- Drives the crankshaft of an orbital shaker by a Z-section V-belt, at a quarter of motor speed. The motor's pulley has a 50 mm pitch diameter.
- Datum: the underside of a 32 mm spacer on the upright shaft; sizes run downwards from it.
- Shaft: 24.98 mm, ending at 22.1 mm.
- Key: 8 mm wide, 18 long, centred at 9.6 mm, standing 3 mm out of the shaft.
- Belt centre: 18.6 mm.
- An end screw clamps the pulley against the spacer. Its washer is 30 × 2.5 mm and its head 5.5 mm high.
- A fixed floor lies at 38.6 mm. The 6 mm thick belt must slip between floor and screw head when it is changed.
- Room: 120 mm from the axis.
- Torque: 2.3 N m, running for weeks.
- 300 a year.

The ratio sets a pitch diameter of 4 × 50 = 200 mm. The pitch line lies 2 mm inside the rim, so the rim is 204 mm and stays 18 mm inside the room allowed.

I turn it from 6061-T6 bar and broach the keyway. The groove is 9 mm deep at 38 degrees, as section Z asks on a large pulley, in an 18 mm wide rim. A 50 mm hub carries the bore up to the spacer, 27.6 mm in all.

The end screw decides the underside. On a flat face its head would hang 3 mm above the floor, and the belt could not pass. A recess, 34 mm across and 5 mm deep, sinks the washer and leaves 8 mm.

The bore is 25.03 mm, so the pulley slides on with 0.05 mm of play before it is clamped. The keyway is 3.3 mm deep, which leaves 0.3 mm over the key.

The part in CadQuery (millimetres):

```python
"""Pulley. Here z runs up from the ground: the spacer's underside, the brief's datum, is at z = 118.6, and the fixed floor is BASE_TOP, z = 80."""

from math import radians, tan
import cadquery as cq

BASE_Z, BASE_T = 72, 8
BASE_TOP = BASE_Z + BASE_T
MEMBER = 40
MEMBER_TOP = BASE_TOP + MEMBER
PLATE_T = 25
BEARING_ID = 25
BEARING_W = 20.6
RING_PROUD = 0.2  # the shaft's bearing, above the spacer, stands this far out of the top of its plate
KEY = (8, 7, 18)
PLATE_TOP = MEMBER_TOP + PLATE_T
JOURNAL_TOP = PLATE_TOP + RING_PROUD
RECESS_D, RECESS_Z = 34, 96  # the pulley's end screw is sunk, so that the belt passes between it and the base
PULLEY_Z, PULLEY_W, PULLEY_D = 91, 18, 204  # pitch diameter 200
PITCH_W = 8.5
PITCH_DEEP = 2
GROOVE, GROOVE_ANGLE = 9, 38  # ISO 4183, section Z
BELT_Z = PULLEY_Z + PULLEY_W / 2


def vee(d, depth, angle):
    """The section of the belt or its groove on a pulley of diameter d, as (radius, z) corners."""
    wide, narrow = [PITCH_W / 2 + (PITCH_DEEP - h) * tan(radians(angle / 2)) for h in (0, depth)]
    return [(d / 2, BELT_Z - wide), (d / 2 - depth, BELT_Z - narrow), (d / 2 - depth, BELT_Z + narrow), (d / 2, BELT_Z + wide)]


SPACER_H, HUB_TOP, KEYWAY_TOP = 6, JOURNAL_TOP - BEARING_W, BEARING_ID / 2 + 3.3
PULLEY = (PULLEY_D, BEARING_ID + 0.03, 50, HUB_TOP - SPACER_H)


def make_pulley(d, bore, hub, top):
    profile = [
        (bore / 2, PULLEY_Z),
        (d / 2, PULLEY_Z),
        *vee(d, GROOVE, GROOVE_ANGLE),
        (d / 2, PULLEY_Z + PULLEY_W),
        (hub / 2, PULLEY_Z + PULLEY_W),
        (hub / 2, top),
        (bore / 2, top),
    ]
    body = cq.Workplane("XZ").polyline(profile).close().revolve(360, (0, 0, 0), (0, 1, 0))

    end = cq.Workplane("XY", origin=(0, 0, PULLEY_Z))
    keyway = end.box(KEYWAY_TOP, KEY[0], top - PULLEY_Z, centered=(False, True, False))
    recess = end.circle(RECESS_D / 2).extrude(RECESS_Z - PULLEY_Z)
    return body.cut(keyway).cut(recess)


result = make_pulley(*PULLEY)
```
